This is the main body of an indoor electrical wall box: it joins floor to roof, closes back and sides, and frames the doorway left and right. Measure x from the centre, y back from the front plane, z up from the underside.
- Floor and roof: 250 × 150 mm sheet steel, at z 0 to 1 and 319 to 320, rear corners rounded 2 mm. Each has a front rail 25 mm high, mitred at 45 degrees. The rail turns back at the doorway and ends in an 8 mm lip at y 13 to 14, from x -71.5 to 102, which reaches up to z 33 on the floor and down to z 287 on the roof; the shell must stay clear of it.
- Door: 196 × 266 mm, centred, its rear edge at y 13. It pivots at x -85.5, y 5.5, and its heel sweeps a 14.6 mm radius behind the frame.
- A lock cam at the right reaches x 104 just behind y 14 and must grip something in front of it.
- Studs and hangers are welded to the back; the inside of the back is at y 149.
- A panel 160 mm wide enters from the front.
- At most 2 kg; indoor air; 3,000 a year.

At 3,000 a year a single folded blank beats several welded panels, and laser and brake need no special tool. I use 1 mm DC01. The blank is about 625 × 318 mm, so it weighs 1.5 kg; 1.5 mm sheet would make 2.3 kg and miss the limit.

Six bends form the back, two sides, two 25 mm frame uprights and their returns. The opening between the uprights is 200 mm, which leaves the door 2 mm each side. A seventh, on the lock side only, adds a lip 8 mm wide with its front at y 13: the door closes on it and the cam grips behind it. On the hinge side the same lip would stand in the sweep of the door's heel.

The uprights end in 45 degree mitres with a 0.2 mm seam to the rails for welding. All bends have a 1 mm inner radius, and paint comes after welding.

The model, in CadQuery:

```python
"""Shell. Back, sides and the frame's uprights; only the lock side has a lip."""

import cadquery as cq

WIDTH, DEPTH, HEIGHT = 250, 150, 320
SHEET = 1
FRAME, RECESS, LIP, SEAM = 25, 13, 8, 0.2
UP = (True, True, False)


def both_sides(points):
    """The right half of an outline, followed by its mirror image."""
    return [*points, *[(-x, y) for x, y in reversed(points)]]


def upright_at(corners):
    """Filter for the vertical edges that stand on the given corners."""
    def test(edge):
        center = edge.Center()
        return any(abs(center.x - x) < 0.01 and abs(center.y - y) < 0.01 for x, y in corners)
    return test


half, bend = SHEET / 2, 2 * SHEET
side, jamb, rail = WIDTH / 2, WIDTH / 2 - FRAME, FRAME - bend
outer = both_sides([(jamb, 0), (side, 0), (side, DEPTH)])
inner = both_sides([(jamb + SHEET, SHEET), (side - SHEET, SHEET), (side - SHEET, DEPTH - SHEET)])
lip_outer, lip_inner = (jamb + SHEET, RECESS + SHEET), (jamb, RECESS)
section = [
    (jamb - LIP, RECESS), lip_inner, *outer, (-jamb, RECESS + half),
    (-jamb - SHEET, RECESS + half), *reversed(inner), lip_outer, (jamb - LIP, RECESS + SHEET),
]
mitre = [(side, 0), (side, bend + SEAM), (side - bend, bend + SEAM), (jamb + bend, rail + SEAM),
         (jamb + bend, FRAME + SEAM)]

shell = (
    cq.Workplane("XY", origin=(0, 0, SHEET))
    .polyline(section).close()
    .extrude(HEIGHT / 2 - SHEET)
)
shell = shell.edges("|Z").filter(upright_at([*outer, lip_outer])).fillet(2 * SHEET)
shell = shell.edges("|Z").filter(upright_at([*inner, lip_inner])).fillet(SHEET)

shell = (
    shell
    .cut(cq.Workplane("XZ").polyline(both_sides(mitre)).close().extrude(-bend))
    .cut(cq.Workplane("XY").box(2 * (jamb + bend), 4 * RECESS, FRAME + SEAM, centered=UP))
    .cut(
        cq.Workplane("XY", origin=(jamb, RECESS - bend + LIP / 2, 0))
        .box(3 * LIP, LIP, FRAME + LIP + SEAM, centered=UP)
    )
)

result = shell.union(shell.mirror("XY", (0, 0, HEIGHT / 2)))
```
